On a robot track's carriage, a 20 mm plate carries the drive's pinion and slides about 3 mm either way to set its mesh with the rack. Something must push this plate toward the rack in fine steps, and then back it up against the teeth, which press it away with up to 5.2 kN. The plate's edge is 120 from the pinion's axis, and its top stands 16 above the carriage deck. The deck is 40 thick and has two M10 threads, 152 from the pinion's axis and 56 apart. Fitters work on it from above. We need 60 a year.

A set screw in a fixed block gives fine steps and stays as a stop. An M10 moves 1.5 mm a turn, and a lock nut holds it. The block is bright C45 flat, 30 x 25, sawn to 90, so only its holes need machining.

The cross thread lies 10 above the deck, where a 10 mm screw meets the plate's edge wholly below its top at 16. It runs through all 30 mm, three diameters, which guides the screw well. Two 11 mm holes, 56 apart, take the M10 screws into the deck, and 17.5 mm of steel remain between them and the cross thread. The low thread also keeps the 5.2 kN from tipping the block: 5.2 x 10 = 52 N m. The piece is tumbled and blackened.

The part in CadQuery (millimetres):

```python
"""Adjuster."""

import cadquery as cq

ADJUSTER = (30, 90, 25)
ADJUSTER_PITCH = 56
ADJUSTER_SCREW_Z = 10
CLEAR = {4: 4.5, 5: 5.5, 6: 6.6, 8: 9, 10: 11, 12: 13.5, 16: 17.5, 20: 22}

screw_hole = (
    cq.Workplane("YZ")
    .center(0, ADJUSTER_SCREW_Z)
    .circle(10 / 2)
    .extrude(ADJUSTER[0] / 2, both=True)
)

block = (
    cq.Workplane("XY")
    .box(*ADJUSTER, centered=(True, True, False))
    .faces(">Z")
    .workplane()
    .pushPoints([(0, -ADJUSTER_PITCH / 2), (0, ADJUSTER_PITCH / 2)])
    .hole(CLEAR[10])
    .cut(screw_hole)
)

result = block
```
